The robot's connector box is a bent steel hood, open at both sides. This part closes a side; the same one serves left and right, so we need 400 a year. It comes off whenever someone works on the wiring, and it has to keep dust and splashes out. The wiring carries 400 V, and the box is earthed.

Coordinates in the plane of the opening: u backward from the casting that the box sits on, v up from the robot's foot. The opening's edge runs through (0, 324), (5, 320), (187, 340), (249, 42), (5, 42) and (0, 38). Four bars inside end in M6 threads at (46, 311), (133, 321), (207, 55) and (71, 55). Their ends stand 2 mm proud of the hood's edge. A foam seal, 3 mm thick and 14 mm wide, goes between. Truck forks pass 50 mm outside the bar ends.

The bars decide how far the seal is squeezed: tightened against their ends, a flat cover presses 3 mm of foam to 2 mm, however hard the screws are pulled. So the cover needs no rim or folds, only flatness, and a plain sheet will do.

I cut it from 3.04 mm S235. Its outline follows the box but stands 3 to 5 mm beyond the hood at the top, back and bottom, so the seal covers the hood's edge even when the cover sits slightly off. The two rear corners are rounded by 11 mm and the two at the casting by 4 mm.

Four 6.6 mm holes match the bars. As the part is symmetrical through its thickness, it fits either side by turning it over. It is laser-cut; because hands will hold it, the edges are broken by 0.25 mm before painting.

With plain screws the cover would have no sure earth: paint parts it from the bars and the screw heads, and a loose 400 V core could make it live. So the screw at (46, 311) has a serrated M6 contact washer under its head, with the teeth on the cover, to bite through the paint. From there the earth runs through the screw into the bar. This screw therefore goes in without thread locker, and I have asked the bars' designer to keep that thread free of paint, at both ends of the bar. Whoever takes the cover off must put the washer back at the same hole.

The model, in build123d:

```python
"""Box cover. x runs forward from the robot's axis, so u = -353 - x; y is v, and z runs through the thickness."""

import math
from typing import NamedTuple
from build123d import *

FRONT, BACK, LEFT, RIGHT, UP, DOWN = (Vector(v) for v in ((1, 0, 0), (-1, 0, 0), (0, 1, 0), (0, -1, 0), (0, 0, 1), (0, 0, -1)))


class Folded(NamedTuple):
    """Bent sheet: the corners (x, z) of its outside, turning left; it is width wide about y = 0."""
    corners: list
    thickness: float
    radius: float
    width: float


class Bore(NamedTuple):
    """A hole from at along way. Kinds: through, blind, spot (flat-bottomed), ream, tap (blind), tap through."""
    at: Vector
    way: Vector
    d: float
    depth: float
    kind: str = "through"
    fine: float = 0  # the pitch of a fine thread

    @property
    def pitch(self):
        return self.fine or PITCH.get(self.d, 0)


class Seat(NamedTuple):
    """A milled round face or pilot bore. Its floor lies at at and looks along way; as cast, metal stands depth high from the diameter inner outward."""
    at: Vector
    way: Vector
    d: float
    inner: float
    depth: float
    pilot: bool = False


class Flat(NamedTuple):
    """A milled oblong face or pocket. Its floor lies on z = 0 of place, and metal stands depth high on it; its corners keep the radius of the cutter."""
    place: Location
    x0: float
    x1: float
    y0: float
    y1: float
    depth: float
    cutter: float = 19.05

    @property
    def at(self):
        return self.place.position

    @property
    def way(self):
        return heading(self.place)


PITCH = {3: 0.5, 4: 0.7, 5: 0.8, 6: 1, 8: 1.25, 10: 1.5, 12: 1.75, 16: 2, 20: 2.5, 24: 3}
CLEARANCE = {3: 3.4, 4: 4.5, 5: 5.5, 6: 6.6, 8: 9, 10: 11, 12: 13.5, 16: 17.5, 24: 25}
EDGE_BREAK = 0.25
TOWER_X = -350
TOWER_WIDTH = 296
COVER_T = 3.04
BOX_X, BOX_PLATE_T, BOX_BAR = TOWER_X - 3, 4.76, 20
HOOD = Folded([(BOX_X - BOX_PLATE_T, 320), (-540, 340), (-602, 42), (BOX_X - BOX_PLATE_T, 42)], COVER_T, 4, TOWER_WIDTH)
BOX_OUTLINE = [(BOX_X, 324, 4), (-543, 344, 11), (-607, 38, 11), (BOX_X, 38, 4)]


def facing(at, way, x=None):
    """A place whose z axis looks along way."""
    way = Vector(way)
    return Plane(at, x or (LEFT if abs(way.X) > 0.5 else FRONT - way * way.X), way).location


def outline(corners):
    """A closed outline through corners (x, y) or (x, y, radius)."""
    points, bends = [Vector(c[0], c[1]) for c in corners], []
    for k, (p, c) in enumerate(zip(points, corners)):
        u, v = (points[k - 1] - p).normalized(), (points[(k + 1) % len(points)] - p).normalized()
        r, half = c[2] if len(c) > 2 else 0, math.radians(u.get_angle(v)) / 2
        bends.append((p + u * (r / math.tan(half)), p + (u + v).normalized() * (r / math.sin(half) - r), p + v * (r / math.tan(half))) if r else (p,))
    edges = []
    for before, bend in zip(bends[-1:] + bends, bends):
        if (bend[0] - before[-1]).length > 1e-6:
            edges.append(Edge.make_line(before[-1], bend[0]))
        if len(bend) > 1:
            edges.append(Edge.make_three_point_arc(*bend))
    return Face(Wire(edges))


def oblong(x0, x1, y0, y1, r=0):
    return [(x0, y0, r), (x1, y0, r), (x1, y1, r), (x0, y1, r)]


def prism(corners, axis, start, end):
    """An outline drawn out along "x" (corners are y, z), "y" (x, z) or "z" (x, y)."""
    plane, way = {"x": (Plane.YZ, FRONT), "y": (Plane.XZ, LEFT), "z": (Plane.XY, UP)}[axis]
    return Solid.extrude(Pos(way * start) * (plane * outline(corners)), way * (end - start))


def turned(corners, at=Location()):
    """A profile of corners (r, z) turned about the z axis of a place."""
    return at * Solid.revolve(Plane.XZ * outline(corners), 360, Axis.Z)


def point(place, x=0, y=0, z=0):
    return (place * Pos(x, y, z)).position


def heading(place, way=UP):
    return point(place, *way) - place.position


def tap_drill(bore):
    return {(8, 1.25): 6.8, (12, 1.75): 10.2}.get((bore.d, bore.pitch), bore.d - bore.pitch)


def cutters(features):
    """The solids that holes, seats and flats take away. A blind thread is drilled 3 pitches deeper; a pilot bore has a lead-in of 1."""
    solids = []
    for f in features:
        if isinstance(f, Flat):
            solids.append(f.place * prism(oblong(f.x0, f.x1, f.y0, f.y1, f.cutter / 2), "z", 0, f.depth))
            continue
        r = f.d / 2
        if isinstance(f, Seat) and f.pilot:
            wall = [(r, 0), (r, f.depth - 1), (r + 1.5, f.depth + 0.5), (0, f.depth + 0.5)]
        elif isinstance(f, Bore) and f.kind == "tap":
            core, deep = tap_drill(f) / 2, f.depth + 3 * f.pitch
            wall = [(r, 0), (r, f.depth), (core, f.depth), (core, deep), (0, deep + 0.6 * core)]
        elif isinstance(f, Bore) and f.kind in ("ream", "blind"):
            wall = [(r, 0), (r, f.depth + 0.5), (0, f.depth + 0.5 + 0.6 * r)]
        else:
            wall = [(r, 0), (r, f.depth), (0, f.depth)]
        solids.append(turned([(0, 0), *wall], Plane(f.at, z_dir=f.way).location))
    return solids


def take(solids):
    add(solids, clean=False, mode=Mode.SUBTRACT)


def leg(sheet, k, along, y=0):
    """A place on the outside of a leg of bent sheet: x runs along the leg and z looks out."""
    a, b = (Vector(x, y, z) for x, z in sheet.corners[k:k + 2])
    way = (b - a).normalized()
    return facing(a + way * along, LEFT.cross(way), way)


BOX_BARS = [leg(HOOD, k, along) * Pos(0, 0, -COVER_T - BOX_BAR / 2) * Rot(0, 0, 90) for k, along in ((0, 40), (0, 128), (2, 42), (2, 178))]
broken = True
corners = BOX_OUTLINE
thickness = COVER_T
windows = ()
cuts = [Bore(Vector(p.position.X, p.position.Z), UP, CLEARANCE[6], COVER_T) for p in BOX_BARS]  # the screw in the first has the contact washer that earths the cover
broken = broken

with BuildPart() as plate:
    with BuildSketch() as flat:
        add(outline(corners)) if isinstance(corners, list) else Circle(corners / 2)
        for window in windows:
            add(outline(window), mode=Mode.SUBTRACT)
    extrude(amount=thickness)
    if cuts:
        take(cutters(cuts))
    if broken:
        rims = flat.sketch.wires()
        chamfer([e for e in plate.edges().filter_by(Plane.XY) if any(rim.distance_to((*tuple(e @ 0.5)[:2], 0)) < 0.01 for rim in rims)], EDGE_BREAK)

result = plate.part
```
